A gripper's finger has a thin pressure film on its face, and this pad covers it. The pad touches everything the gripper picks up.

- The finger's plate is 24 mm wide at its tip and at its top, and 32 mm wide between 18 and 46 mm below the finger's pin. The tip is 59.5 mm below the pin. From 8.5 mm below the pin upward, a 15 mm wide slot, in which the gripper's arm turns, splits the plate.
- The film is 22 × 44 mm and 0.5 mm thick, from 14 to 58 mm below the pin. At its top edge a 6 mm wide tail folds back through a slot in the plate, which ends 12.5 mm below the pin.
- The pad must pass pressure on to the film, protect its edges, and grip household things well enough to lift 1 kg between two fingers.
- It wears, so users must be able to renew it.

Grip and softness together point to foam, and self-adhesive sheet makes renewal simple: peel off the old pad and stick on a new one. It is cut flat from 1.5 mm sheet. The foam can yield over the film's 0.5 mm step and still leave a soft layer above it.

With adhesive all over its back, though, the pad would also stick to the film, and peeling it off could lift the film or split its layers. So the sheet's backing paper is cut through round the film's outline, but 2 mm higher at the top to cover the fold of the tail too, and that 22 × 46 mm piece stays on when the pad is stuck down. Below the film only 1 mm of adhesive then holds the pad's end; whether it stays down in use has to be tested.

The outline follows the finger's plate, 24 mm wide and 32 mm in the middle, with rounded corners where it widens. Along the middle that leaves 5 mm of adhesive on each side of the film to hold the pad on the plate; toward the tip it narrows to little more than 1 mm. The pad stops 0.5 mm short of the tip, so its edge doesn't catch on the floor while the finger is near upright. Film and foam stand 2 mm out from the plate, so this holds until the finger leans outward by about 14°. Wide open it leans 43°, and the pad's edge is then about 1 mm lower than the plate's tip: the fingers must be partly closed before they touch the floor. At the top it runs to 4 mm below the pin, 10 mm past the film. Its last 4.5 mm bridge the slot in the plate; there too the backing paper stays on, 15 mm wide, so that the pad can't stick to the arm. I count on a friction of about 0.8, which has to be tested on real objects.

The model, in build123d, leaves out the paper itself; grooves 0.1 mm wide and deep in the pad's back show where the paper is cut for the film and the slot:

```python
"""Sensor pad."""

from build123d import *

def left(point):
    return (-point[0], point[1])


HALF_DEPTH = 12  # half the plate's width at its tip and top
TIP = 59.5
WING, WING_TOP, WING_FULL = 4, -5, (-18, -46)  # the sensor finger's wider plate
PAD_TOP = -4
SENSOR_PAD_T = 1.5
PAPER = [(22, -58, -12), (15, -8.5, 0)]  # backing paper that stays on, over the film and over the plate's slot: width, low, high
CUT = 0.1  # grooves so wide and deep show where the paper, and only the paper, is cut through


def wing_outline(low, high):
    """The sensor finger's plate, seen on its face, between two heights."""
    side = [(HALF_DEPTH, -TIP), (HALF_DEPTH + WING, WING_FULL[1]), (HALF_DEPTH + WING, WING_FULL[0]), (HALF_DEPTH, WING_TOP), (HALF_DEPTH, 0)]
    with BuildSketch() as outline:
        Polygon(*side, *[left(p) for p in reversed(side)], align=None)
        fillet(outline.vertices().filter_by_position(Axis.Y, WING_FULL[1] - 1, WING_FULL[0] + 1), 12)
        with Locations((0, (low + high) / 2)):
            Rectangle(4 * HALF_DEPTH, high - low, mode=Mode.INTERSECT)
    return outline.sketch


with BuildPart() as pad:
    with BuildSketch():
        add(wing_outline(0.5 - TIP, PAD_TOP))
    extrude(amount=SENSOR_PAD_T)
    with BuildSketch():  # the cuts in the backing paper; the slot's run out at the pad's top
        for wide, low, high in PAPER:
            with Locations((0, (low + high) / 2)):
                Rectangle(wide + 2 * CUT, high - low + 2 * CUT)
                Rectangle(wide, high - low, mode=Mode.SUBTRACT)
    extrude(amount=CUT, mode=Mode.SUBTRACT)

result = pad.part
```
